- Backbone of a stereo microscope's head. Datum: centre of the housing's screw circle, on the frame's underside; x right, y back, z up, in mm.
- Housing below: M3 screws at radius 38.5 (90°, 245°, 295°), 2 mm dowels at 40.3 (30°, 210°).
- Two beams lean 5° and meet at z -228. On each: an M15 x 0.75 lens cell at the underside, 3 mm rods 10.5 before and behind.
- Cam journal: 8 mm, y 20.
- Prism seats: z 29.5, outermost M3 screws x ±36.2.
- Eyetube journals: 20 mm, tilted 45°, splayed 3.5°; shoulders at (±27.4, -33.9, 81.3).
- Camera tube: M30 x 1, central, top at z 99. Its 16 mm lens lies central at z 29.5, over a 14 mm opening.
- Zoom shaft: 6 mm, along x at y 20, z 51.5; its 29 mm gear spans x 4.5 to 19. A 4 mm stop pin stands in the right side at y 28.8, z 51.5.
- Mirror slide: 6 mm rod, x -33.5, z 19; needs y -24 to 29. A 4 mm pin through the back wall, x -33.5, z 8.5, keeps it from rolling.
- Cover posts: M3, both sides, y 32, z 44.5 and 58.5.
- Camera 6 N; 2,000 yearly.

Nearly every neighbour needs a machined seat, whatever the blank. A large casting die would pay back slowly at 2,000 a year, so I extrude one section in 6063-T6, saw it 80 mm wide and machine it. That width leaves 2.3 mm of metal beyond the outermost prism screws.

The section is a box with two chambers, open at both sides, through which prisms go in. The lower chamber is 53 mm deep and holds the mirror slide. The upper one holds the prism seats.

Wall thickness follows the work. The 5 mm deck holds lens cells and rods, and the 8 mm roof holds the camera tube's thread. The sloping front wall is 14.5 mm thick. After its seats are faced square to the splayed axes, each eyetube journal still has 12 mm of bore, so 0.04 mm of play tilts it by only 0.2°.

A bar 14 mm high, part of the section, carries the zoom shaft with 4 mm of metal above and below. A window 18 mm wide is milled through it for the gear.

The part in CadQuery (millimetres):

```python
"""Head frame. Extruded and machined where a larger maker would die-cast it.

The underside lies at z 4 here, so each z is 4 more than in the brief.
"""

from math import cos, pi, radians, sin, tan
import cadquery as cq

SIDES = (1, -1)  # right, left
UP = (0, 0, 1)
BACK = (0, 1, 0)
RIGHT = (1, 0, 0)
LEFT = (-1, 0, 0)
PITCH = {2: 0.4, 2.5: 0.45, 3: 0.5, 4: 0.7, 5: 0.8}
TIGHT = 0.02


def at(x, y, z, out=UP):
    """A place on a face that looks toward out."""
    return cq.Location(cq.Plane(origin=(x, y, z), normal=out))


def spots(points, z, out=UP):
    return [at(x, y, z, out) for x, y in points]


def within(frame, places):
    return [frame * p for p in places]


NOSE_Z = -114
DECK_Z = 4
DECK_TOP = 9
WORKING = 110
STEREO = 5
ROD_D = 3
ROD_Y = 10.5
OBJECT_Z = NOSE_Z - WORKING
ZOOM_Y = 20
ZOOM_Z = 55.5
ZOOM_D = 6
RELAY_THREAD = 15
FRAME_SCREWS = [(38.5 * cos(radians(a)), 38.5 * sin(radians(a))) for a in (90, 245, 295)]
FRAME_DOWELS = [(40.3 * cos(radians(a)), 40.3 * sin(radians(a))) for a in (30, 210)]
FRAME_W, SHELF_Z, SHELF_TOP, ROOF_Z, ROOF_TOP, FRAME_FRONT, FRAME_BACK = 80, 29, 33.5, 95, 103, -24, 29
GEAR_WINDOW = (1, 19, 40)  # from x, to x, high
COVER_SCREWS = [(32, ZOOM_Z + s * 7) for s in SIDES]
ZOOM_STOP_R = 8.8
PATH_X = -33.5
PATH_Z = 23
PATH_D = 6
PATH_PIN_Z = 12.5
COVER_SEATS = [at(s * FRAME_W / 2, y, z, (s, 0, 0)) for s in SIDES for y, z in COVER_SCREWS]
ZOOM_STOP = at(FRAME_W / 2, ZOOM_Y + ZOOM_STOP_R, ZOOM_Z, RIGHT)


def channel(side, z):
    """A place on an optical channel; both meet in the object."""
    return cq.Location((side * (z - OBJECT_Z) * tan(radians(STEREO)), 0, z), BACK, side * STEREO)


RELAYS = [channel(s, DECK_Z + 2.5) * cq.Location((0, 0, 0), RIGHT, 180) for s in SIDES]
FACE = cq.Plane(origin=(0, -100, 106.5), xDir=RIGHT, normal=(0, -1, 1))
EYE_X = 27.5
EYE_TOE = 3.5
SWING_R = 32
SKEW = 6.5
EYES = [
    cq.Location(FACE) * cq.Location((s * EYE_X, 0, 0), BACK, s * EYE_TOE) * cq.Location((0, 0, 0), UP, -s * SKEW)
    for s in SIDES
]
PIVOTS = [e * cq.Location((0, SWING_R, 0)) for e in EYES]
PRISM_X = 23.3
PRISM_LEAN = (STEREO - EYE_TOE) / 2
PRISM_YAW = PRISM_LEAN / tan(pi / 8)  # with this lean and yaw both images stand level
PRISM_SEATS = [cq.Location((s * PRISM_X, 0, SHELF_TOP), UP, 90 - s * (90 + PRISM_YAW)) for s in SIDES]
SEAT_SCREWS = [(12.7, s * 7) for s in SIDES]
SEAT_HOLE = 13
PIVOT_D = 20
PIVOT_SEAT = -61.6
SEAT_D = 31
PIVOT_BACK = -73.6
BACK_D = 29
PHOTO_THREAD = 30


def on_face(v, w):
    return FACE.toWorldCoords((0, v, w)).toTuple()[1:]


FRAME_SLOPE = on_face(14, -60.5)  # foot of the 45 degree wall that carries the eyetubes
FRAME_OUTLINE = [(-41, DECK_Z), (44, DECK_Z), (44, DECK_TOP), (35, DECK_TOP), (35, 88, 4), (24, ROOF_TOP, 4), (FRAME_SLOPE[0] + ROOF_TOP - FRAME_SLOPE[1], ROOF_TOP), FRAME_SLOPE,
                 (-29, 33, 4), (-29, DECK_TOP), (-41, DECK_TOP)]
FRAME_VOIDS = [[(FRAME_FRONT, DECK_TOP), (FRAME_BACK, DECK_TOP), (FRAME_BACK, SHELF_Z), (FRAME_FRONT, SHELF_Z)],
               [(-22, SHELF_TOP), (FRAME_BACK, SHELF_TOP), (FRAME_BACK - 1, ZOOM_Z - 11, 1), (FRAME_BACK - 1, ZOOM_Z - 7), (ZOOM_Y - 7, ZOOM_Z - 7, 6), (ZOOM_Y - 7, ZOOM_Z + 7, 6), (FRAME_BACK - 1, ZOOM_Z + 7),
                (FRAME_BACK - 1, 86, 3), (21, ROOF_Z, 3), (-17, ROOF_Z), on_face(47, -75), on_face(16, -75)]]


def bore(body, places, d, depth, lead=1):
    drill = cq.Solid.makeCylinder(d / 2, depth + lead, cq.Vector(0, 0, -depth))
    for p in places:
        body = body.cut(drill.moved(p))
    return body


def tap(body, places, d, depth, lead=1):
    """A blind tapped hole, drilled three pitches deeper."""
    body = bore(body, places, d, depth, lead)
    return bore(body, places, d - PITCH[d], depth + 3 * PITCH[d], 0)


def prism(points):
    """Extrudes an outline over the frame's width; (y, z, r) rounds a corner, but not the first."""
    profile = cq.Workplane("YZ", origin=(-FRAME_W / 2, 0, 0)).moveTo(*points[0][:2])
    for a, p, b in zip(points, points[1:], points[2:] + points[:1]):
        if p[2:]:
            corner = cq.Vector(*p[:2])
            u = (corner - cq.Vector(*a[:2])).normalized()
            v = (cq.Vector(*b[:2]) - corner).normalized()
            reach = p[2] * tan(u.getAngle(v) / 2)
            start, end = corner - u * reach, corner + v * reach
            profile = profile.lineTo(start.x, start.y).tangentArcPoint((end.x, end.y), relative=False)
        else:
            profile = profile.lineTo(*p)
    return profile.close().extrude(FRAME_W)


def rod_places(z):
    return [channel(s, z) * cq.Location((0, y, 0)) for s in SIDES for y in (ROD_Y, -ROD_Y)]


frame = prism(FRAME_OUTLINE)
for void in FRAME_VOIDS:
    frame = frame.cut(prism(void))
x0, x1, high = GEAR_WINDOW
frame = frame.cut(
    cq.Workplane("XZ", origin=((x0 + x1) / 2, 40, ZOOM_Z))
    .rect(x1 - x0, high)
    .extrude(28)
    .edges("|Y")
    .fillet(3.5)
)
frame = bore(frame, [at(FRAME_W / 2, ZOOM_Y, ZOOM_Z, RIGHT)], ZOOM_D, FRAME_W)
frame = bore(frame, [at(-FRAME_W / 2, ZOOM_Y, ZOOM_Z, LEFT)], ZOOM_D + 0.1, 16)
frame = bore(frame, [ZOOM_STOP], 4 - TIGHT, 7)
frame = tap(frame, COVER_SEATS, 3, 10)
frame = bore(frame, spots(FRAME_SCREWS, DECK_TOP), 3.4, 6)
frame = bore(frame, spots(FRAME_DOWELS, DECK_TOP), 2 + TIGHT, 6)
frame = bore(frame, RELAYS, RELAY_THREAD, 4, 4)
frame = bore(frame, RELAYS, SEAT_HOLE, SHELF_TOP - DECK_Z)
for seat in PRISM_SEATS:
    frame = bore(frame, within(seat, spots(SEAT_SCREWS, 0)), 3, SHELF_TOP - SHELF_Z)
    frame = bore(frame, within(seat, spots(SEAT_SCREWS, DECK_TOP - SHELF_TOP)), 3.4, 6)  # the tap's way
frame = bore(frame, rod_places(DECK_TOP), ROD_D, 6)
frame = bore(frame, [at(0, ZOOM_Y, SHELF_TOP)], 8, SHELF_TOP)
frame = bore(frame, [at(0, 0, SHELF_TOP)], 14, SHELF_TOP - SHELF_Z)
frame = bore(frame, [at(0, 0, ROOF_TOP)], PHOTO_THREAD, ROOF_TOP - ROOF_Z + 1)
frame = bore(frame, [at(PATH_X, 35, PATH_Z, BACK)], PATH_D, 65)
frame = bore(frame, [at(PATH_X, 35, PATH_PIN_Z, BACK)], 4 - TIGHT, 7)
frame = bore(frame, [p * at(0, 0, PIVOT_SEAT) for p in PIVOTS], SEAT_D, 0, 3)
frame = bore(frame, [p * at(0, 0, PIVOT_SEAT) for p in PIVOTS], PIVOT_D, PIVOT_SEAT - PIVOT_BACK + 1)
frame = bore(frame, [p * at(0, 0, PIVOT_BACK) for p in PIVOTS], BACK_D, 3, 0)

result = frame
```
